When the current is cut, springs push this piece against a brake disc; when it returns, a magnet pulls it back. Stroke 0.2 mm, up to 0.4 mm when worn.

z = 0 is the face toward the magnet. The magnet's poles are rings of radii 25 to 42 and 61 to 75, and about 4 mWb must pass from one to the other through your piece. Nine springs of 245 N press on z = 0 at radius 68. The disc's lining, 105 to 125 in diameter, rubs on the far face. Six fixed pillars, 9 mm thick, stand at radius 68.5, at 15° and every 60°; they take your share of the brake torque, 44.5 N m.

The shaft carries a retaining ring, 53 mm over its eyes, at z = 4.5 to 6.3, then a hub that widens from 54 mm at z = 6.3 to 68 mm at z = 9.3. The housing is about 154 mm wide inside. Dry, up to 120 °C. Yearly need: 3,000.

The flux settles material and thickness. Mild steel S235 carries it well up to about 1.6 T. The narrowest way is at the inner pole's edge: 2π x 42 x 9.6 = 2530 mm², and 4 mWb through that is 1.6 T. So the plate is 9.6 mm thick.

It is laser-cut, and both faces are ground flat, because the whole stroke is only 0.2 mm.

The bore is 56 mm, which clears the turning ring by over 1.5 mm. From z = 4 it opens as a cone to 78 mm, to make room for the hub; a laser can't cut this, so the cone is turned before the faces are ground. The cone ends at radius 39, so the full thickness remains where the flux peaks.

Six slots, 9.5 mm wide and open to the rim, slide on the pillars with 0.25 mm a side. Their floors stop at radius 63.75, outside the lining. The torque puts 44.5 / 0.0685 = 650 N on them in all. The outside is 149 mm, over 2 mm clear of the housing.

The model, in FreeCAD:

```python
"""Armature."""

import FreeCAD as App
import Part
from FreeCAD import Vector

ARMATURE_D = 149
ARMATURE_T = 9.6
ARMATURE_BORE = 56
ARMATURE_SINK_D, ARMATURE_LAND = 78, 4  # room for the hub's end
SPACER_R = 68.5
SPACER_ANGLES = range(15, 360, 60)
SPACER_D = 9
SPACER_PLAY = 0.5

ORIGIN = Vector(0, 0, 0)
Z = Vector(0, 0, 1)


def spacer_slot():
    r = (SPACER_D + SPACER_PLAY) / 2
    outside = SPACER_R + 2 * SPACER_D
    a = Vector(SPACER_R, -r, 0)
    b = Vector(outside, -r, 0)
    c = Vector(outside, r, 0)
    d = Vector(SPACER_R, r, 0)
    outline = Part.Wire([
        Part.LineSegment(a, b).toShape(),
        Part.LineSegment(b, c).toShape(),
        Part.LineSegment(c, d).toShape(),
        Part.Arc(d, Vector(SPACER_R - r, 0, 0), a).toShape(),
    ])
    return Part.Face(outline).extrude(Vector(0, 0, ARMATURE_T))


# the seam of the rim lies in the first slot
armature = Part.makeCylinder(ARMATURE_D / 2, ARMATURE_T).rotated(ORIGIN, Z, SPACER_ANGLES[0])
armature = armature.cut(Part.makeCylinder(ARMATURE_BORE / 2, ARMATURE_T))
slot = spacer_slot()
for a in SPACER_ANGLES:
    armature = armature.cut(slot.rotated(ORIGIN, Z, a))
armature = armature.cut(
    Part.makeCone(ARMATURE_BORE / 2, ARMATURE_SINK_D / 2, ARMATURE_T - ARMATURE_LAND, Vector(0, 0, ARMATURE_LAND))
)

result = armature.removeSplitter()
Part.show(result)
```
